- The fixed pivot for the linkage that moves the gate in an ultra-high-vacuum valve. It stands on the inner face of the valve's stainless bonnet, which is the datum.
- Pivot pin: 4.95 mm in diameter, parallel to the face and 6.5 mm from it. Two links swing on it through 70°, one on each side of this part, with 3.4 mm between them.
- Room on the bonnet: 6 mm from the pin's axis to an opening on one side, 5.7 mm to the gasket's edge on the other, and 20.3 mm along the pin. The metal behind is 3.2 mm thick.
- Load: if the gate jams near its open end, a firm hand puts 2 N m on the knob. The pin then pulls with 1060 N away from the bonnet and 1400 N sideways, at right angles to its own axis.
- Runs dry at 1e-10 mbar; bakeout at 200 °C; no trapped gas.
- 500 a year.

A tongue on a foot, milled in one piece from XM-19 stainless and brazed into a pocket in the bonnet. Screws would need threads that trap gas.

- **Tongue:** 3 mm thick, which leaves 0.2 mm to each link, and 9 mm wide. It reaches 11 mm from the face, with a reamed 5 mm hole at 6.5 mm.
- **Strength:** the root is the weakest place. Bending gives 1400 x 6.5/40.5 = 225 MPa and the pull 1060/27 = 39 MPa, together 264 MPa. Brazing leaves the steel annealed, and annealed 304 yields at about 205 MPa, so a tongue of 304 would be 59 MPa over and bend. Hence the XM-19, which yields at 380 MPa or more when annealed, 1.4 times the stress at the root. It mills more slowly than 304, but there is little to mill.
- **Foot:** 9 x 16 mm and 2 mm thick. It is long in the direction of the pin, where there is room, and steadies the thin tongue against tipping. Being oblong, it cannot turn in its pocket, so the pin comes out square. Behind it, 1.2 mm of the bonnet remains.

CAD program (FreeCAD, mm):

```python
"""Anchor, in XM-19 stainless: annealed 304 would bend at the tongue's root. The bonnet's inner face is z = 0: the foot lies above it, in the pocket, and the tongue points down."""

import FreeCAD as App
import Part
from FreeCAD import Vector

SHEET = 3
JOINT_X = 122.2
WELL_DEPTH = 0.8
LINK_PIN = 5
EYE = 9
ANCHOR_W = 16
ANCHOR_R = 2.2
ANCHOR_DEPTH = 2
PIVOT = 116.5 + 36.5j
ANCHOR_L = JOINT_X + WELL_DEPTH - PIVOT.real

foot = Part.makeBox(EYE, ANCHOR_W, ANCHOR_DEPTH, Vector(-EYE / 2, -ANCHOR_W / 2, 0))
corners = [e for e in foot.Edges if e.BoundBox.ZLength > ANCHOR_DEPTH / 2]
foot = foot.makeFillet(ANCHOR_R, corners)

height = ANCHOR_L + EYE / 2
plate = Part.makeBox(EYE, SHEET, height, Vector(-EYE / 2, -SHEET / 2, -height))
pin_hole = Part.makeCylinder(
    LINK_PIN / 2, SHEET + 2, Vector(0, -SHEET / 2 - 1, -ANCHOR_L), Vector(0, 1, 0)
)

anchor = plate.cut(pin_hole).fuse(foot).removeSplitter()

result = anchor
Part.show(result)
```
